Rented racing quadcopters land hard, on grass and on tarmac, and each of their four legs needs a soft foot that staff can change by hand. The leg ends in a stiff tenon. Measured up from the ground, the tenon runs from 3.5 mm, where it is 8.4 × 2.7 mm, to a shoulder at 12 mm, where it is 10 × 2.9 mm; the leg above the shoulder is 13 × 3 mm. A 3 mm hole crosses the tenon's thickness at 7 mm. One landing can press 270 N into the foot, and wet grass pulls at it on take-off. Yearly need: 8,000.

A foot that cushions, grips and goes on by hand asks for an elastomer. TPE is injection moulded like the stiffer plastics, so 8,000 a year come cheaply.

The foot is 14.6 mm wide, 6 mm thick and 12 mm high, and reaches up to the leg's shoulder. Under the tenon lies a solid sole of 3.5 mm, which cushions the landing. The tenon's end can press on it with 270 / 22.7 mm² = 12 MPa, so its life is to be tested. The lower corners are well rounded, so the foot slides over grass instead of digging in.

The socket is 0.15 mm smaller than the tenon both ways and grips by stretch. Grip alone could let go in wet grass, so two pips about 0.6 mm high snap into the tenon's cross hole. The material is soft enough for the pips to strip off the mould's core, and for a firm pull to free the foot. A shallow recess marks each broad face.

CAD program (CadQuery, mm):

```python
"""Foot."""

import cadquery as cq

FOOT_H, FOOT_W, FOOT_T, FOOT_SOLE = 12, 14.6, 6, 3.5
TENON_W, TENON_T = (10, 8.4), (2.9, 2.7)
CATCH_Z, CATCH_D, PIP_H = 7, 3, 0.6  # two pips in the foot catch in a hole of the tenon


def taper(top, bottom):
    """A tapered bar; each end is (z, thickness, width)."""
    ends = [
        cq.Sketch().rect(t, w).vertices().fillet(0.6).moved(cq.Location((0, 0, z)))
        for z, t, w in (bottom, top)
    ]
    return cq.Workplane("XY").placeSketch(*ends).loft(ruled=True)


FOOT_RECESS = (5, 6.5, 0.6)


def foot_socket():
    """A little under the leg's tenon, so that the foot grips."""
    socket = taper(
        (FOOT_H, TENON_T[0] - 0.15, TENON_W[0] - 0.15),
        (FOOT_SOLE, TENON_T[1] - 0.15, TENON_W[1] - 0.15),
    )
    for side in (-1, 1):
        pip = cq.Solid.makeCone(
            CATCH_D / 2,
            CATCH_D / 2 - PIP_H,
            PIP_H,
            pnt=cq.Vector(side * TENON_T[1] / 2, 0, CATCH_Z),
            dir=cq.Vector(-side, 0, 0),
        )
        socket = socket.cut(cq.Workplane(obj=pip))
    return socket


foot = (
    cq.Workplane("YZ")
    .polyline([
        (FOOT_W / 2 - 0.6, 0),
        (FOOT_W / 2, FOOT_H),
        (-FOOT_W / 2, FOOT_H),
        (-FOOT_W / 2 + 0.6, 0),
    ])
    .close()
    .extrude(FOOT_T / 2, both=True)
    .edges("|X").edges("<Z").fillet(6.6)
    .faces("|X").edges("not >Z").chamfer(0.8)
    .cut(foot_socket())
)

recess = (
    cq.Workplane("YZ", origin=(FOOT_T / 2 - FOOT_RECESS[2], 0, FOOT_H / 2 + 0.3))
    .rect(*FOOT_RECESS[:2])
    .extrude(FOOT_RECESS[2])
    .edges("|X").fillet(1.5)
)

result = foot.cut(recess).cut(recess.mirror("YZ"))
```
